- Last bone of a prosthetic index finger: it swings on the middle link and carries the fingertip.
- Datum: the joint's pin; x to the fingertip, z to the palm side.
- Middle link: a fork with a 6.6 mm slot, whose floor lies 4.8 mm behind the pin, holding a 3 mm steel pin tight. Its cheeks end 6.55 mm from the pin, round on the palm side and square on the back.
- Travel: 0 to 90° toward the palm, stopped at straight.
- Finger section here: 13 × 13 mm.
- Two 0.8 mm lines arrive at z ±3.8 and end in knots beyond this piece. The palm-side line closes the joint with up to 83 N.
- Fingertip: a cap of 12.5 mm diameter with an 8.2 mm bore, from x 10.
- 30 pieces a year; dry rooms.

The joint is a 6 mm tongue in the 6.6 mm slot, rounded to 4.5 mm about the pin. Its bore is drilled to 3.3 mm, so the tongue runs free while the fork grips. At 83 N the pin presses on it with 83 / (3 × 6) = 4.6 MPa, which ABS bears easily.

Shoulders stand 6.7 mm from the pin. The fork's square back meets them at straight, while its round palm side lets the joint close.

The lines run in a 2.3 mm slit, and the opening line wraps round a 3 mm radius at the pin. From there, 2 mm channels draw together to ±1.8 mm, so that both come out within the 8 mm spigot that centres the cap. The closing line's mouth is rounded to 2.5 mm, because the taut braid bears on it when the joint is bent.

It is a filament print, built on its back.

The model, in FreeCAD:

```python
"""Index finger end link. The origin is the finger's first pin, at the knuckle; this joint's pin lies at x = 51."""

import math
import FreeCAD as App
import Part
from FreeCAD import Vector

GAP = 0.3  # between printed faces that run past each other
SEAT = 0.2  # between printed faces that are pushed or glued together
LEAD_IN = 0.5  # chamfer where one piece enters another
FAR = 90  # reach of a cutter that passes right through
CHANNEL_D = 2
MOUTH_R = 2.5
LINKS = (31, 20, 21)
WIDTHS = (15, 14.5, 13)
HEIGHTS = (15, 14.5, 13)
TONGUE = 6
TIP_D = 12.5
TIP_L = 11
PIN_FREE_D = 3.3
TONGUE_R = 4.5
SHEAVE_R, SLIT_W, SLIT_FLOOR, LINE_Z = 3, 2.3, 5, 3.8
SHOULDER_RAKE = 1.2
SPIGOT_D = 8
SPIGOT_H = 1.5
KNOT_Z = 1.8


def block(x0=-4 * FAR, x1=4 * FAR, y0=-FAR, y1=FAR, z0=-FAR, z1=FAR):
    return Part.makeBox(x1 - x0, y1 - y0, z1 - z0, Vector(x0, y0, z0))


def rod(d, start, end):
    way = Vector(*end) - Vector(*start)
    return Part.makeCylinder(d / 2, way.Length, Vector(*start), way)


def polar(r, angle):
    return r * math.cos(math.radians(angle)), r * math.sin(math.radians(angle))


def outline(points, y):
    """A flat face through corners; a corner in square brackets is the middle of an arc."""
    at = lambda p: Vector(p[0], y, p[1])
    ring = [*points, points[0]]
    edges = []
    for k, here in enumerate(points):
        if isinstance(ring[k + 1], list):
            edges.append(Part.Arc(at(here), at(ring[k + 1]), at(ring[k + 2])).toShape())
        elif not isinstance(here, list):
            edges.append(Part.LineSegment(at(here), at(ring[k + 1])).toShape())
    return Part.Face(Part.Wire(edges))


def section(x, y0, y1, z0, z1, n, mid, start=180):
    """The outline across x: widest at the height mid; n is 2 for an ellipse and more for a fuller one."""
    points = []
    for k in range(24):
        up, across = polar(1, start + 15 * k)
        r = (abs(up) ** n + abs(across) ** n) ** (-1 / n)
        points.append(Vector(x, (y0 + y1) / 2 + r * across * (y1 - y0) / 2, mid + r * up * (z1 - mid if up > 0 else mid - z0)))
    curve = Part.BSplineCurve()
    curve.interpolate(Points=points, PeriodicFlag=True, Parameters=[float(k) for k in range(25)])
    return Part.Wire([curve.toShape()])


def row_at(rows, x):
    """The row at x, on smooth curves through the given rows."""
    rates = [[(v - u) / (b[0] - a[0]) for u, v in zip(a, b)] for a, b in zip(rows, rows[1:])]
    slopes = [rates[0], *([2 * p * q / (p + q) if p * q > 0 else 0 for p, q in zip(a, b)] for a, b in zip(rates, rates[1:])), rates[-1]]
    k = sum(r[0] <= x for r in rows) - 1
    h = rows[k + 1][0] - rows[k][0]
    t = (x - rows[k][0]) / h
    return [(1 + 2 * t) * (1 - t) ** 2 * a + t * (1 - t) ** 2 * h * p + t * t * (3 - 2 * t) * b + t * t * (t - 1) * h * q
            for a, b, p, q in zip(rows[k], rows[k + 1], slopes[k], slopes[k + 1])]


def lofted(rows, start, end, count):
    sections = [section(*row_at(rows, start + (end - start) * k / (count - 1))) for k in range(count)]
    return Part.makeLoft(sections, True, False, False, 8)


def stations():
    """x of each pin, then of the tip."""
    return [sum(LINKS[:k]) for k in range(len(LINKS) + 1)]


def shoulder(k):
    """From pin k to the shoulder that the fork's cheeks stop against."""
    return HEIGHTS[k] / 2 + SEAT


def cap_start():
    return stations()[-1] - TIP_L


def digit_skin():
    row = lambda x, w, h, n: (x, -w / 2, w / 2, -h / 2, h / 2, n, 0)
    rows = [row(-12, WIDTHS[0], HEIGHTS[0], 2.6), *(row(x, w, h, 2.6 - 0.1 * k) for k, (x, w, h) in enumerate(zip(stations(), WIDTHS, HEIGHTS)))]
    rows += [row(cap_start() + extra, TIP_D, TIP_D, 2) for extra in (0, 4)]
    return lofted(rows, -12, cap_start() + 3, 12)


def side_view(points, half=FAR / 3):
    """An outline in x and z, drawn out to each side."""
    return outline(points, -half).extrude(Vector(0, 2 * half, 0))


def round_end(x, r, way, reach=FAR / 3):
    """All that lies beyond an end about the pin at x: round on the palm side, and square on the back, where it stops the joint."""
    arc = [x + way * r * math.sqrt(0.5), r * math.sqrt(0.5)]
    return side_view([(x + way * r, -reach), (x + way * r, 0), arc, (x, r), (x, reach), (x + way * FAR, reach), (x + way * FAR, -reach)])


def pin_hole(x, d):
    return rod(d, (x, -FAR / 3, 0), (x, FAR / 3, 0))


def line_mouth(x, way, z=LINE_Z):
    """The rounded roof over which a closing line leaves its channel at x, toward way, when the joint is bent."""
    roof = lambda angle: (x + way * (polar(MOUTH_R, angle)[1] - polar(MOUTH_R, 45)[1]), z + CHANNEL_D / 2 + 0.05 + MOUTH_R - polar(MOUTH_R, angle)[0])
    return side_view([(x + way * GAP, z), (roof(0)[0], z), roof(0), list(roof(22.5)), roof(45), (x + way * GAP, roof(45)[1] + GAP)], SLIT_W / 2 - 0.05)


def tongue_cuts(k):
    x, half, back, top = stations()[k], TONGUE / 2, shoulder(k), HEIGHTS[k] / 2
    raked = lambda z: (x + back + SHOULDER_RAKE * z / top, z)
    flanks = side_view([(x - FAR, -2 * top), (x + back, -2 * top), raked(0.5), raked(2 * top), (x - FAR, 2 * top)]).cut(block(y0=-half, y1=half, z1=TONGUE_R))
    slit = side_view([(x - FAR, -SLIT_FLOOR), (x, -SLIT_FLOOR), (x, -SHEAVE_R), [x - SHEAVE_R, 0], (x, SHEAVE_R), raked(SHEAVE_R), raked(2 * top), (x - FAR, 2 * top)], SLIT_W / 2)
    face = raked(LINE_Z + CHANNEL_D / 2)[0]
    # an end link's channel sinks toward the knot
    (x0, _, z0), (x1, _, z1) = knot_lines()[1]
    z = z0 + (z1 - z0) * (face + LEAD_IN - x0) / (x1 - x0)
    return [flanks, round_end(x, TONGUE_R, -1), slit, line_mouth(face, -1, z), pin_hole(x, PIN_FREE_D)]


def knot_lines():
    """The two channels of an end link, which draw together toward the knot."""
    x, end = stations()[-2], cap_start() + SPIGOT_H + 0.5
    return [((x - 1, 0, -LINE_Z - 0.1), (end, 0, -KNOT_Z)), ((x + shoulder(-1) - 2, 0, LINE_Z - 0.2), (end, 0, KNOT_Z))]


last, end = len(LINKS) - 1, cap_start()
link = digit_skin().common(block(x1=end))
spigot = Part.makeCone(SPIGOT_D / 2, SPIGOT_D / 2 - 0.1, SPIGOT_H, Vector(end, 0, 0), Vector(1, 0, 0))
link = link.fuse(spigot).removeSplitter()
for cut in tongue_cuts(last):
    link = link.cut(cut)
for start, stop in knot_lines():
    link = link.cut(rod(CHANNEL_D, start, stop))

result = link.removeSplitter()
Part.show(result)
```
